This shell is the right side of a survey drone's fuselage, 120 a year, and meets its left counterpart at x = 0. With y aft from the wing's leading edge and z up from the floor (mm), it runs from a 52 mm spinner at y = -302, z = 205 to y = 806, round bonded bulkheads and battery packs 110 wide at z = 158 to 248. It leaves room for a front hatch (y -227 to -11, sill rising from z 229 to 268), a roof above z 228 as far as y 281, a rear hatch to y 470 (sill falling from 253 to 225), a leg mount (y -88 to -50, below 143), a belly cover (125 to 255, below 153), tail fittings (706 to 766, below 173 and above 203) and a 24 mm button cup at y 620, z 188. Cooling air enters below z 173 at y -300 to -260; 650 mm² must let it out between y -175 and -50. The tailplane loads the cone with 30 N at y 780, outdoors in strong sun.

The shell is long, thin and curved one way from the centre plane, so it can be formed from sheet in a hollow mould and leave it without a split tool. ASA stands sunlight. A router then cuts every opening in the formed shell.

The wall is 1.5 mm, and 1.75 over the first 16 mm of the nose. Strength does not set it: 30 N at y = 780 gives 5.7 N·m at y = 590, about 1 MPa in the closed cone. The bulkheads keep its shape.

The section swells to about 87 mm from the centre plane, which leaves some 30 mm beside a pack for wiring. The edge stops 0.08 mm short of the centre plane for the glue. Air leaves by four 14 mm holes in the belly and a 56 x 3.2 mm slot in the flank, 793 mm² together. The cup's hole is 24.3 mm, for a glue line. A groove 1 mm wide and 0.4 deep crosses the flank at y = 13.

The model, in build123d:

```python
"""Right fuselage half."""

import functools
import math
from bisect import bisect
from build123d import *

NOSE_Y, TAIL_END_Y = -301, 806
HULL = ((-301, 27, 178, 232, 2.0), (-265, 41, 165, 245, 2.1), (-220, 55, 154, 259, 2.35), (-160, 70, 144, 273, 2.6), (-90, 81, 137, 282, 2.7), (-15, 86, 133, 287, 2.7), (70, 87, 131, 286, 2.7), (170, 85, 134, 277, 2.7),
        (280, 78, 143, 262, 2.7), (380, 68, 148, 249, 2.65), (480, 54, 153, 236, 2.55), (580, 39, 156, 224, 2.45), (670, 26, 159, 213, 2.3), (745, 18, 165, 209, 2.2), (806, 11, 178, 208, 2.1))
WALL = 1.5
SKIRT = 4
DRAFT = 0.03
SEAM = 0.08
BOND = 0.15
HATCH, DECK_Z, REAR_HATCH = ((-227, 229), (-11, 268)), 228, ((281, 253), (470, 225))
BELLY_Y, BELLY_Z = (125, 255), 153
POST_Y, POST_Z = (706, 766), (173, 203)  # the tail shoe shows below the first height, the tail post above the second
VENT_Y, VENT_Z, VENT_W = (-112, -56), 195, 3.2
INLET_Y, INLET_Z = (-300, -260), 173  # cooling air enters under the nose, below this height
OUTLETS, OUTLET_D = [(x, y) for x in (22, 40) for y in (-166, -148)], 14  # it leaves by the vents, and by these holes in each half of the belly
CORNER = 8.2
FLANK_SEAM_Y, FLANK_SEAM_Z, FLANK_SEAM = 13, (170, 242), (1, 0.4)  # the seam down each flank; its width and depth
NOSE_RING_Y, NOSE_WALL = (-296.5, -286), 1.75  # the wall is thicker where the nose tapers
SWITCH_Y = 620
SWITCH_Z = 188
CUP_D = 24
LEG_Y = -69
MOUNT_Y = (LEG_Y - 19, LEG_Y + 19)
MOUNT_Z = 143
CUT = Mode.SUBTRACT


def block(xs, ys, zs, mode=Mode.ADD, at=Location()):
    with Locations(at * Pos(sum(xs) / 2, sum(ys) / 2, sum(zs) / 2)):
        Box(abs(xs[1] - xs[0]), abs(ys[1] - ys[0]), abs(zs[1] - zs[0]), mode=mode)


def posts(spots, d, zs, mode=Mode.ADD, at=Location()):
    """Round bosses or holes along the z of the place."""
    with Locations(*(at * Pos(x, y, sum(zs) / 2) for x, y in spots)):
        Cylinder(d / 2, abs(zs[1] - zs[0]), mode=mode)


def outline(corners, radius=0):
    """A polygon; a corner may carry a radius of its own."""
    with BuildSketch() as s:
        Polygon(*(c[:2] for c in corners), align=None)
        for c in corners:
            if r := c[2] if len(c) > 2 else radius:
                fillet(s.vertices().sort_by_distance((c[0], c[1], 0))[0], r)
    return s.sketch


def rectangle(xs, ys):
    return (xs[0], ys[0]), (xs[1], ys[0]), (xs[1], ys[1]), (xs[0], ys[1])


def prism(sketch, zs, mode=Mode.ADD, at=Location()):
    extrude(at * Pos(0, 0, zs[0]) * sketch, zs[1] - zs[0], dir=Plane(at).z_dir, mode=mode)


def place(origin, x, z):
    return Location(Plane(origin, x, z))


ALONG_X = Location(Plane.YZ)
CENTRE = ((0, 0),)


def mirrored(part):
    with BuildPart() as p:
        add(part)
        mirror(about=Plane.YZ, mode=Mode.REPLACE)
    return p.part


def curve(points, ways=None):
    return Edge.make_spline(points, ways, parameters=list(range(len(points))), scale=False)


def closed(edge, corners):
    """A curve, closed by straight lines through the corners."""
    path = [edge @ 1, *corners, edge @ 0]
    return Wire([edge, *(Edge.make_line(a, b) for a, b in zip(path, path[1:]))])


def between(rows, x):
    """The two rows about x, and how far x lies from the first to the second."""
    k = min(max(bisect([r[0] for r in rows], x), 1), len(rows) - 1)
    return rows[k - 1], rows[k], (x - rows[k - 1][0]) / (rows[k][0] - rows[k - 1][0])


def smooth(rows, x):
    """The row at x, on a fair curve through the given rows."""
    a, b, t = between(rows, x)
    k, step = rows.index(a), b[0] - a[0]
    rate = lambda j, i: (rows[j + 1][i] - rows[j][i]) / (rows[j + 1][0] - rows[j][0])
    slope = lambda j, i: (rate(max(j - 1, 0), i) + rate(min(j, len(rows) - 2), i)) / 2
    return x, *((1 + 2 * t) * (1 - t) ** 2 * a[i] + t * (1 - t) ** 2 * step * slope(k, i) + t * t * (3 - 2 * t) * b[i] + t * t * (t - 1) * step * slope(k + 1, i) for i in range(1, len(a)))


def flank(row, side, inset=0):
    """One side of a full, rounded section across Y, from its top to its bottom."""
    y, half, low, top, power = row
    half, high, points = half - inset, (top - low) / 2 - inset, []
    for k in range(13):
        s, c = math.sin(k * math.pi / 12), math.cos(k * math.pi / 12)
        r = (abs(s) ** power + abs(c) ** power) ** (-1 / power)
        points.append(Vector(side * half * r * s, y, (low + top) / 2 + high * r * c))
    return curve(points, [Vector(way * side, 0, -DRAFT) * half * math.pi / 12 for way in (1, -1)])


def hull_section(row, inset=0, side=0, skirt=SKIRT):
    """The whole section, or one half with a skirt past the centre plane."""
    if not side:
        return Wire([flank(row, 1, inset), flank(row, -1, inset)])
    edge, skirt = flank(row, side, inset), -side * (skirt + inset)
    return closed(edge, [edge @ 1 + Vector(skirt, 0, -0.2), edge @ 0 + Vector(skirt, 0, 0.2)])


@functools.cache
def hull(inset=0, start=NOSE_Y, end=TAIL_END_Y, side=0):
    count = max(round((end - start) / 30), 4)
    return Solid.make_loft([hull_section(smooth(HULL, start + (end - start) * k / count), inset, side) for k in range(count + 1)])


def lying(level, x, y):
    """A place on a surface whose height is level(x, y); its z points up, square to the surface."""
    along, across = Vector(2, 0, level(x + 1, y) - level(x - 1, y)), Vector(0, 2, level(x, y + 1) - level(x, y - 1))
    return place((x, y, level(x, y)), along, along.cross(across))


def belly(x, y):
    _, half, low, top, power = smooth(HULL, y)
    return (low + top) / 2 - (top - low) / 2 * (1 - abs(x / half) ** power) ** (1 / power)


AT_OUTLETS = [lying(belly, *spot) for spot in OUTLETS]


def side_openings():
    """What is routed out of each half, seen from the side: hatches and centre section, belly bay, tail shoe and post, leg mount, air inlet."""
    (y0, z0), (y1, z1), (y2, z2), (y3, z3) = *HATCH, *REAR_HATCH
    return [outline([(y0, 307), (y0, z0, CORNER), (y1, z1), (y1, DECK_Z, CORNER), (y2, DECK_Z, CORNER), (y2, z2), (y3, z3, CORNER), (y3, 307)]),
            outline(rectangle(BELLY_Y, (112, BELLY_Z)), CORNER), outline(rectangle(POST_Y, (142, POST_Z[0])), CORNER), outline(rectangle(POST_Y, (POST_Z[1], 232)), CORNER),
            outline(rectangle(MOUNT_Y, (112, MOUNT_Z)), CORNER), outline(rectangle(INLET_Y, (140, INLET_Z)), CORNER)]


def vent():
    return outline(rectangle(VENT_Y, (VENT_Z - VENT_W / 2, VENT_Z + VENT_W / 2)), 1.55)


@functools.cache
def flank_seam():
    """What the seam takes out of both flanks."""
    (wide, deep), row = FLANK_SEAM, smooth(HULL, FLANK_SEAM_Y)
    with BuildPart() as p:
        block((-100, 100), (FLANK_SEAM_Y - wide / 2, FLANK_SEAM_Y + wide / 2), FLANK_SEAM_Z)
        extrude(Face(hull_section(row, deep)), wide, both=True, mode=CUT)
    return p.part


@functools.cache
def make_fuselage_left():
    seam = flank_seam()
    with BuildPart() as nose:
        add(hull(WALL / 2, NOSE_Y, NOSE_RING_Y[1] + 1))
        add(hull(NOSE_WALL, NOSE_Y - 2, NOSE_RING_Y[1] + 3), mode=CUT)
    with BuildPart() as p:
        add(hull(side=1))
        add(hull(WALL, side=1), mode=CUT)
        add(nose.part)
        block((-50, SEAM), (NOSE_Y - 5, TAIL_END_Y + 5), (70, 320), CUT)
        for opening in (*side_openings(), vent()):
            prism(opening, (-5, 100), CUT, ALONG_X)
        for at in AT_OUTLETS:
            posts(CENTRE, OUTLET_D, (-5, 5), CUT, at)
        add(seam, mode=CUT)
    return p.part


with BuildPart() as p:
    add(mirrored(make_fuselage_left()))
    posts([(SWITCH_Y, SWITCH_Z)], CUP_D + 2 * BOND, (-50, 0), CUT, ALONG_X)

result = p.part
```
